This plate joins a robot arm to the welded pedestal below it. Datum: the plate's centre, x forward, angles from x.

- Below: a 550 mm square of 40 mm tubes, and two more 40 mm tubes along y, centred on x = ±90.
- Above: the arm's base, held by four M16 bolts from below on a 300 mm circle at 8°, 98°, 188° and 278°.
- The base is located by a 10 mm dowel at radius 195, −37°, and by a pin with a 6 mm shank at radius 162, 143°.
- A cable plug of 120 × 43 mm must pass through the centre.
- M10 eye bolts at x, y = ±255.
- Peak loads from the arm: 1,250 N m of tilt and 1,225 N m of twist.
- The arm's position must not depend on how the frame pulls in welding.
- 300 a year.

S235 welds to the tubes and cuts cleanly by laser. The plate covers the frame's full 550 × 550 mm, with 6 mm corners like the tubes'.

Thickness is 15 mm, which gives the eye bolts a thread of one and a half diameters. It also carries the tilt: 1,250 / 0.30 = 4.2 kN on the worst bolt, taken midway over a 140 mm span between tubes, bends a 100 mm strip to about 52 MPa at the 13 mm that the milled seat leaves at worst.

The plug's diagonal is 127.5 mm, so the centre hole is 130, and still clears the tubes by 5 mm on each side. The M16 holes are 17.5 mm, because the dowel and the pin do the locating.

Welding moves the plate, so the arm's holes, the pin holes and the threads are drilled, reamed and tapped in one jig afterwards.

That places the holes, but does not level the face under the base: 1 mm of tilt across the 300 mm bolt circle moves the tool by 5 mm at the arm's reach of 1,508 mm. So before the holes are drilled, a seat of 440 mm round the centre is milled flat and parallel to the pedestal's feet within 0.2 mm, which leaves 0.7 mm at the tool. The seat is 1 mm deep at its centre. That tilt comes to 1.5 mm across the circle, so the cutter takes off 0.3 mm on one side and 1.7 mm on the other; 2 mm is the most allowed. The arm stands 1 mm lower for it, which changes none of its parts: its M16 × 40 bolts reach at most 27 mm into the base's 28 mm threads. The eye bolts lie outside the seat and keep their full thread.

CAD program (CadQuery, mm):

```python
"""Top plate."""

import math
import cadquery as cq


def polar(radius, angle, at=(0, 0)):
    return (at[0] + radius * math.cos(math.radians(angle)), at[1] + radius * math.sin(math.radians(angle)))


def bolt_circle(count, diameter, start=0, at=(0, 0)):
    return [polar(diameter / 2, start + k * 360 / count, at) for k in range(count)]


CLEAR = {3: 3.4, 4: 4.5, 5: 5.5, 6: 6.6, 8: 9, 10: 11, 12: 13.5, 14: 15.5, 16: 17.5}
HALF_WIDTH = 275
TUBE = 40
TUBE_CORNER = 6
POST_AT = HALF_WIDTH - TUBE / 2
TOP_PLATE = 15
HARNESS_WAY = 130  # in the top plate; the arm's plug passes it
# milled after welding, parallel to the feet; its depth is that at the centre
ARM_SEAT_D = 440
ARM_SEAT_DEPTH = 1
BASE_TURN = -37
BASE_LUG = 195
BASE_BOLTS = bolt_circle(4, 300, 45)
BASE_DOWELS = [(BASE_LUG, 0), (-162, 0)]
DOWEL = 10
DIAMOND_PIN_SHANK = 6  # DIN 6321 C, in the second of those holes


def turn_with_base(points):
    return [polar(math.hypot(*p), math.degrees(math.atan2(p[1], p[0])) + BASE_TURN) for p in points]


dowel_at, diamond_pin_at = turn_with_base(BASE_DOWELS)

plate = (
    cq.Workplane("XY")
    .box(2 * HALF_WIDTH, 2 * HALF_WIDTH, TOP_PLATE, centered=(True, True, False))
    .edges("|Z")
    .fillet(TUBE_CORNER)
    .faces(">Z")
    .workplane(origin=(0, 0, 0))
    .rarray(2 * POST_AT, 2 * POST_AT, 2, 2)
    .hole(10)
    # Under the base
    .pushPoints([(0, 0)])
    .circle(ARM_SEAT_D / 2)
    .cutBlind(-ARM_SEAT_DEPTH)
    .pushPoints(turn_with_base(BASE_BOLTS))
    .hole(CLEAR[16])
    .pushPoints([dowel_at])
    .hole(DOWEL)
    .pushPoints([diamond_pin_at])
    .hole(DIAMOND_PIN_SHANK)
    .pushPoints([(0, 0)])
    .hole(HARNESS_WAY)
)

result = plate
```
